Two of these stand on the inside of a drone's battery door, and a sprung latch pin through each keeps the door shut. The door is a 2 mm plate of hard steel; it may be slotted to suit.

From the plate's inner face, the pin's axis lies 5.5 mm up. The pin is 3 mm thick, comes horizontally out of the box wall and reaches 3 mm past the wall's inner face. Between that face and the battery there are 4.9 mm. Above, a sheet metal tab begins 9.5 mm from the plate, and sideways there are 10 mm on either side of the pin before the foam liners.

In a fall the door may pull on each pin with 470 N. The door drops straight down once the pins are drawn, and must go back by hand without fiddling. The finished door is painted or coated. 4,000 a year.

I make it a flat laser-cut piece of 2 mm S355, which welds readily to the door. It is 12 mm wide and 9 mm high, with 2 mm radii at the top so that it finds its way into the box.

A tenon, 8 mm wide and 2 mm deep, fills a slot in the plate. It fixes the place, and the shoulders on both sides set the height. The weld runs round the tenon from below.

The hole is 3.8 mm for a 3 mm pin. That leaves 0.4 mm all round for weld distortion and coating, at the cost of a little play in the door.

Above the hole remains a bridge of 1.6 mm. Taken as a beam fixed at both ends, it sees 470 x 3.8 / 8 = 223 N mm over 0.85 mm³, or 262 MPa, below the 355 MPa yield.

The model, in OpenSCAD:

```openscad
// Door lug. Y points up from the door's outer face, which lies 2 mm below its inner face.

$fn = 96;

BOTTOM_T = 2;
LATCH_Z = 7.5;
LUG_W = 12;
LUG_H = 9;
LUG_R = 2;
LUG_HOLE = 3.8;
TENON_W = 8;

eps = 0.01;

module lug_profile() {
    hull() {
        translate([-LUG_W / 2, BOTTOM_T])
            square([LUG_W, LUG_H - LUG_R]);
        for (x = [-1, 1])
            translate([x * (LUG_W / 2 - LUG_R), BOTTOM_T + LUG_H - LUG_R])
                circle(r = LUG_R);
    }
}

module tenon_profile() {
    translate([-TENON_W / 2, 0])
        square([TENON_W, BOTTOM_T + eps]);
}

// Its shoulders stand on the bottom plate, and its tenon fills the slot.
linear_extrude(height = BOTTOM_T)
    difference() {
        union() {
            lug_profile();
            tenon_profile();
        }
        translate([0, LATCH_Z])
            circle(d = LUG_HOLE);
    }
```
